Close the rear of a robot's elbow, and carry two bearings while you are at it. The datum is the elbow's rear face on the forearm axis: y and z in the face, heights measured outward.

The face is a disc of radius 68 with a belt case that reaches y −123, between z −38 and 45. Its bore is 98 H7, 3 mm deep. M4 threads lie at (50.2, ±29), (−10.1, ±57.1), (−114, 37) and (−108, −28). The belt room to be covered is a circle of radius 40 about the axis and one of 23.5 about (−93.3, 4), joined by their tangents. A pocket from y −116.3 to −61.8 and z −17.5 to 25.5 opens into it and must be covered too.

A 60×75×7 bearing on the pulley shaft lies at heights 0 to 7 and must be free to move outward by 1 mm. A 55×72×9 bearing with rubber seals on the forearm's shaft lies at 10 to 19 and takes up to 1.1 kN radially. The cover must pull off over it. An M5 cable post stands at (52, 5), with an 8 mm stud.

Splash and spatter reach it. Make 300 a year.

The two bearings must run on the axis that the 98 mm bore sets. So the spigot (97.96 mm, 2 mm high) and both seats are milled in one set-up, from 6061 plate.

The 75 mm seat ends at height 8.2, which gives the pulley shaft's bearing 1.2 mm of float before the shoulder. From there a plain 72 mm bore runs right out to 19 mm. With no lip behind the second bearing, the cover slides off over it. At 1.1 kN the pressure in that seat is only 1,100 / (72 × 9) = 1.7 MPa.

An 86 mm boss leaves a 7 mm wall round this bearing. Elsewhere the plate is 10 mm thick, enough to sink the M4 heads by 5 mm and to give the cable post's stud a full thread. The outline follows disc and belt case, with 12 mm hollows where they meet and a 1.5 mm chamfer on the outer edge.

With up to 106 mm between screws, a bare metal joint with the elbow would let splash in. So at assembly the whole joint face, round the screw holes too, gets a thin coat of neutral-cure silicone sealant, which doesn't attack the metal. Silicone also glues: before the cover is pulled off, a thin blade must cut the joint, and both faces are then cleaned and coated afresh.

The post's thread runs right through the plate, because a blind hole for the 8 mm stud, with room for the tap, would take about 12 mm. So the stud goes in with thread sealant.

CAD program (CadQuery, mm):

```python
"""Belt cover. The origin is the brief's datum; x and y here are the brief's y and z, and z is the height outward."""

import math
import cadquery as cq

LEAD_IN = 0.5


def polar(radius, angle):
    return radius * math.cos(math.radians(angle)), radius * math.sin(math.radians(angle))


def filleted(*corners):
    """The circles that round a polygon's corners (x, y, radius), taken anticlockwise."""
    circles = []
    for before, (x, y, r), after in zip(corners[-1:] + corners, corners, corners[1:] + corners[:1]):
        a, b = ((cq.Vector(*p[:2]) - cq.Vector(x, y)).normalized() for p in (before, after))
        centre = cq.Vector(x, y) + (a + b) * (r / abs(a.cross(b).z))
        circles.append((centre.x, centre.y, math.copysign(r, b.cross(a).z)))
    return tuple(circles)


def wrap(circles):
    """The outline of a band laid anticlockwise round circles (x, y, r); r < 0 is a hollow."""
    normals = [math.degrees(math.atan2(v - y, u - x) - math.acos((r - s) / math.hypot(u - x, v - y)))
               for (x, y, r), (u, v, s) in zip(circles, circles[1:] + circles[:1])]
    arcs = []
    for (x, y, r), start, end in zip(circles, normals[-1:] + normals, normals):
        turn = (end - start) % 360 if r > 0 else -((start - end) % 360)
        offsets = [polar(r, start + turn * t) for t in (0, 0.5, 1)]
        arcs.append([(x + dx, y + dy) for dx, dy in offsets])
    outline = cq.Workplane("XY").moveTo(*arcs[-1][2])
    for start, middle, end in arcs:
        outline = outline.lineTo(*start).threePointArc(middle, end)
    return outline.close()


CLEARANCE, COUNTERBORE = 4.5, 7.5  # M4
PILOT_PLAY = 0.04

THIN_BEARING = (60, 75, 7)  # 6712
REAR_BEARING = (55, 72, 9)  # 6811

ELBOW_R = 68
BELT_CASE = filleted((-30, 47, 4), (-123, 45, 8), (-123, -38, 16), (-30, -42, 4))
BELT_COVER_THICK, BELT_COVER_PILOT = 10, 98
BELT_COVER_BOSS = (86, 19)
BELT_COVER_SPIGOT = (BELT_COVER_PILOT - PILOT_PLAY, 2)
BELT_COVER_SCREWS = [polar(58, 30), polar(58, 100), (-114, 37), (-108, -28), polar(58, -100), polar(58, -30)]
BELT_COVER_GRIP = 5
REAR_POST = (52, 5)
REAR_POST_THREAD = 5
INPUT_FLOAT = 1.2  # the reducer alone locates the pulley shaft: its bearing slides in the belt cover
BELT_COVER = ((0, 0, ELBOW_R), (-57, 58.5, -12), BELT_CASE[1], BELT_CASE[2], (-63, -52.5, -12))

# the two bearing seats, each with a lead-in at its mouth
mouth, step, top = -BELT_COVER_SPIGOT[1], THIN_BEARING[2] + INPUT_FLOAT, BELT_COVER_BOSS[1]
thin_r, rear_r = THIN_BEARING[1] / 2, REAR_BEARING[1] / 2
bores = (
    cq.Workplane("XZ")
    .polyline([
        (0, mouth), (thin_r + LEAD_IN, mouth), (thin_r, mouth + LEAD_IN), (thin_r, step),
        (rear_r + LEAD_IN, step), (rear_r, step + LEAD_IN), (rear_r, top), (0, top),
    ])
    .close()
    .revolve(360, (0, 0), (0, 1))
)

spigot = cq.Workplane("XY").circle(BELT_COVER_SPIGOT[0] / 2).extrude(-BELT_COVER_SPIGOT[1])
boss = cq.Workplane("XY").circle(BELT_COVER_BOSS[0] / 2).extrude(BELT_COVER_BOSS[1])

cover = (
    wrap(BELT_COVER)
    .extrude(BELT_COVER_THICK)  # the joint face, on z = 0, takes a thin coat of silicone sealant
    .faces(">Z").edges().chamfer(1.5)
    .union(spigot)
    .union(boss)
    .cut(bores)
    .copyWorkplane(cq.Workplane("XY", origin=(0, 0, BELT_COVER_THICK)))
    .pushPoints(BELT_COVER_SCREWS)
    .cboreHole(CLEARANCE, COUNTERBORE, BELT_COVER_THICK - BELT_COVER_GRIP)
    .pushPoints([REAR_POST])
    .hole(REAR_POST_THREAD)  # right through: the stud takes thread sealant
)

result = cover
```
